The left mudguard of a tiller must cover a 410 mm tyre, which runs from 164 to 264 mm out from the centre line, and alternatively a 360 mm tine rotor that reaches 400 mm out. Taking the axle's centre as datum, it rests on two bars 35 mm wide: one 152 mm ahead with its top 205 mm up and M8 bolts 84 and 168 mm out, the other 234 mm behind with its top 192 mm up and bolts 92 and 297 mm out; the machine's frame fills the first 60 mm, and a round boss of its gear case, 52 mm across, reaches 74 mm out, centred 135 mm behind and 234 mm up. Stones and clods strike it from below, rough ground shakes it, mud and rain stay on it, and 4,000 are needed a year.

Both bars lie no higher than the top of the tyre, so a flat sheet would touch the rubber. I give the fender a wave: level on the front bar, up over the axle, down to the rear bar. Its underside then clears the tyre by about 22 mm, and its top passes just under 3 mm below the gear case's boss.

It starts 66 mm from the centre line and ends at 445 mm, which covers the rotor with 45 mm to spare. Fore and aft it spans about 540 mm.

At 4,000 a year a press tool pays, and DC01 sheet of 1.2 mm draws well. Thin sheet that overhangs its bolts this far would drum and sag, so four ribs, 4 mm high, run along the wave, and a lip, 11 mm deep over all, turns down round the front, outer and rear edges. The ribs lie between the bolts, so washers sit flat. Outer corners have radii of 35 to 75 mm, kind to the drawing and to legs. The holes are 9 mm. DC01 rusts under wet mud, so the pressed fender is painted all over.

The model, in CadQuery:

```python
"""Left fender.

x runs rearward from the axle, y to the right from the centre line, and z up from the ground, 205 mm below the axle's centre.
"""

import math
import cadquery as cq

FENDER_T, FENDER_IN, FENDER_OUT, FENDER_FRONT, FENDER_REAR, FENDER_LIP = 1.2, 66, 445, -248, 284, 11
FRONT_Z, REAR_Z, RIBS, RIB_ENDS, RIB_R, RIB_H = 411, 398, (135, 200, 265, 330), (-172, 218), 16, 4
FENDER_LINE = [(-280, FRONT_Z), (-108, FRONT_Z), (10, 445), (175, REAR_Z), (320, REAR_Z)]
LINE_START, LINE_END = FENDER_LINE[0][0], FENDER_LINE[-1][0]
SUPPORTS = [(-152, FRONT_Z - FENDER_T, (84, 168)), (234, REAR_Z - FENDER_T, (92, 297))]  # x, top, bolts
FENDER_BOLTS = [(x, y, z) for x, z, ys in SUPPORTS for y in ys]


def fender_line(drop, start=LINE_START, end=LINE_END, radius=260):
    """The fender's wave, so far under its top face."""
    line = cq.Workplane("XZ").moveTo(start, FRONT_Z - drop)
    for (ax, az), (x, z), (bx, bz) in zip(FENDER_LINE, FENDER_LINE[1:], FENDER_LINE[2:]):
        a, b = math.atan2(z - az, x - ax), math.atan2(bz - z, bx - x)
        reach = radius * math.tan(abs(b - a) / 2)
        r = math.copysign(radius, b - a)  # positive where the wave turns upwards
        cx = x - reach * math.cos(a) - r * math.sin(a)
        cz = z - reach * math.sin(a) + r * math.cos(a)
        p0, p1, p2 = [
            (cx + (r + drop) * math.sin(t), cz - (r + drop) * math.cos(t)) for t in (a, (a + b) / 2, b)
        ]
        line = line.lineTo(*p0).threePointArc(p1, p2)
    return line.lineTo(end, REAR_Z - drop)


def under_fender(drop):
    return fender_line(drop).lineTo(LINE_END, 350).lineTo(LINE_START, 350).close().extrude(500, both=True)


def fender_rib(radius):
    """A round-ended rod along the wave, on the centre plane."""
    drop = RIB_R - RIB_H
    # the ends sit on whole steps of 1/200 of the wave's length
    step = fender_line(drop).wire().val().Length() / 200
    start = LINE_START + round((RIB_ENDS[0] - LINE_START) / step) * step
    end = LINE_END - round((LINE_END - RIB_ENDS[1]) / step) * step
    path = fender_line(drop, start, end).wire()
    rib = cq.Workplane("YZ", origin=(start, 0, FRONT_Z - drop)).circle(radius).sweep(path, transition="transformed")
    for x, z, side in ((start, FRONT_Z - drop, -1), (end, REAR_Z - drop, 1)):
        rib = rib.union(
            cq.Workplane("XY", origin=(x, 0, z)).sphere(radius, direct=(side, 0, 0), angle1=0, angle2=90)
        )
    return rib


def fender_form(inset):
    """All that lies under the left fender's top face, or under its underside."""
    corners = [(FENDER_FRONT, -335, 70), (-165, -FENDER_OUT, 35), (FENDER_REAR - 12, -FENDER_OUT, 75)]
    outline = (
        cq.Workplane("XY", origin=(0, 0, 340))
        .polyline([(FENDER_FRONT, 0), *[(x, y) for x, y, r in corners], (FENDER_REAR + 8, 0)])
        .close()
    )
    if inset:
        outline = outline.offset2D(-inset)
    form = outline.extrude(120)
    for x, y, r in corners:
        form = form.edges("|Z").edges(cq.selectors.NearestToPointSelector((x, y, 400))).fillet(r - inset)
    form = form.intersect(under_fender(inset))
    # top edges of the outer walls
    form = (
        form.faces()
        .filter(lambda f: abs(f.normalAt().z) < 0.01 and f.Center().y < -40)
        .edges()
        .filter(lambda e: e.Center().z > 395)
        .fillet(6 - inset)
    )
    rib = fender_rib(RIB_R - inset)
    for y in RIBS:
        form = form.union(rib.translate((0, -y, 0)))
    return form


fender = (
    fender_form(0)
    .cut(fender_form(FENDER_T))
    .cut(under_fender(FENDER_LIP))
    .intersect(cq.Workplane("XZ").workplane(offset=FENDER_IN).rect(1000, 1000).extrude(500))
    .cut(cq.Workplane("XY").pushPoints([(x, -y, z) for x, y, z in FENDER_BOLTS]).cylinder(10, 9 / 2))
)

result = fender
```
